A furnace rolls on a trolley whose four legs, 40 x 40 x 4 mm aluminium angles, are joined at the top by a plate, and this part ties their feet and carries a 3 kg gas panel; 12 are built a year. Heights being from the floor and places from the furnace's axis, the legs' outer corners are at 223 mm both ways and their feet at 103 mm, 207 mm below the plate; castor heads 44 mm across, at 177 mm sideways and 190 mm fore and aft, come up through the part when the furnace is let down 20 mm, and so do the tops of their swivelling forks, which at 80 mm sweep 27.2 mm from the castor's own axis; each castor can twist its leg with 21 N m. The gas panel stands at 103 mm on four M5 screws from above, at 138 and 140 mm, and its sheet passes over the part's front and rear at 140 mm, and a screw head 7.6 mm across hangs 2.2 mm below the sheet at 224 mm forward; a thermocouple on the axis and valve screws up to 109 mm sideways and 142 mm forward are reached from below.

The legs' feet need a stiff, flat tie that can be welded to them, so I fold a tray from 3 mm 5052 aluminium, 462 mm square. A twisted leg pushes on it with 21 / 0.207 = 101 N, which the sheet carries easily in its own plane.

All four edges are folded up: the sides to 40 mm, level with the underside of the gas panel's sheet, and the front and rear to 36 mm. They stiffen a floor that is nearly half cut away. At the front and rear, 40 mm would leave no gap under the sheet, and only 0.2 mm beside the screw head that hangs from it, which is less than a fold can be held to. At 36 mm these two edges pass 4 mm under the sheet and 1.8 mm under the screw head. Inside the folds the tray measures 456 mm, so the legs stand 5 mm from the flanges, on the flat and clear of the 4 mm bend radius. The flanges stop 7.5 mm short of the corners, which need no welding.

Four 58 mm holes let the castor heads through with 7 mm all round. The forks below the heads set their size: 50 mm holes would clear the heads by 3 mm but catch the forks, which sweep 27.2 mm against a radius of 25 mm, and the furnace would hang up about 5 mm before it is down. A 58 mm hole clears the forks by 1.8 mm but comes within 0.6 mm of the near end of each leg, so the weld stops 15 mm short of that end. A central window of 240 x 360 mm gives access to the thermocouple and the valve screws. Beside it, four 6.4 mm holes take pressed-in M5 nuts, so the gas panel is screwed down from above with no nut to hold.

CAD program (CadQuery, mm):

```python
"""Trolley pan; z = 0 is its underside, 100 mm above the floor, and the furnace's axis is x = y = 0."""

import cadquery as cq


def corners(u, v):
    return [(-u, -v), (u, -v), (-u, v), (u, v)]


BRAKE_R = 4  # inside bends of 3 mm sheet
CLINCH_HOLE = 6.4  # for self-clinching nuts M5
TROLLEY_W = 450
TROLLEY_Z = 100
TROLLEY_PAN_T = 3
PAN_END_DEPTH = 36  # front and rear edges, which pass under the gas panel's sheet and its screw heads
TROLLEY_CASTORS = corners(177, 190)
JACK_HOLE = 58  # the castors' forks sweep 54.4 at the lowered pan's underside
PAN_WINDOW = (240, 360, 20)
GAS_PANEL_T = 3
GAS_PANEL_Z = 143
GAS_PANEL_SCREWS = corners(138, 140)


def fold(length, w, depth, t, r):
    """A channel along X of sheet thickness t, bent with the inside radius r."""
    outside = (
        cq.Workplane("XY")
        .box(length, w, depth, centered=(True, True, False))
        .edges("|X and <Z")
        .fillet(r + t)
    )
    inside = (
        cq.Workplane("XY", origin=(0, 0, t))
        .box(length, w - 2 * t, depth, centered=(True, True, False))
        .edges("|X and <Z")
        .fillet(r)
    )
    return outside.cut(inside)


def pan(w, h, depth, end_depth, t, r):
    """A sheet on z = 0 with four edges folded up, front and rear to end_depth, and relieved corners."""
    relief = r + t + 0.5
    along_x = fold(w - 2 * relief, h, end_depth, t, r)
    along_y = fold(h - 2 * relief, w, depth, t, r).rotate((0, 0, 0), (0, 0, 1), 90)
    return along_x.union(along_y)


window_w, window_h, window_r = PAN_WINDOW
window = (
    cq.Workplane("XY")
    .box(window_w, window_h, TROLLEY_PAN_T, centered=(True, True, False))
    .edges("|Z")
    .fillet(window_r)
)
jack_holes = (
    cq.Workplane("XY")
    .pushPoints(TROLLEY_CASTORS)
    .circle(JACK_HOLE / 2)
    .extrude(TROLLEY_PAN_T)
)
clinch_holes = (
    cq.Workplane("XY")
    .pushPoints(GAS_PANEL_SCREWS)
    .circle(CLINCH_HOLE / 2)
    .extrude(TROLLEY_PAN_T)
)

tray = (
    pan(TROLLEY_W + 12, TROLLEY_W + 12, GAS_PANEL_Z - GAS_PANEL_T - TROLLEY_Z, PAN_END_DEPTH, TROLLEY_PAN_T, BRAKE_R)
    .cut(jack_holes)  # it sinks over the castors' heads and the tops of their forks
    .cut(window)  # reaches the gas parts' screws
    .cut(clinch_holes)
)

result = tray
```
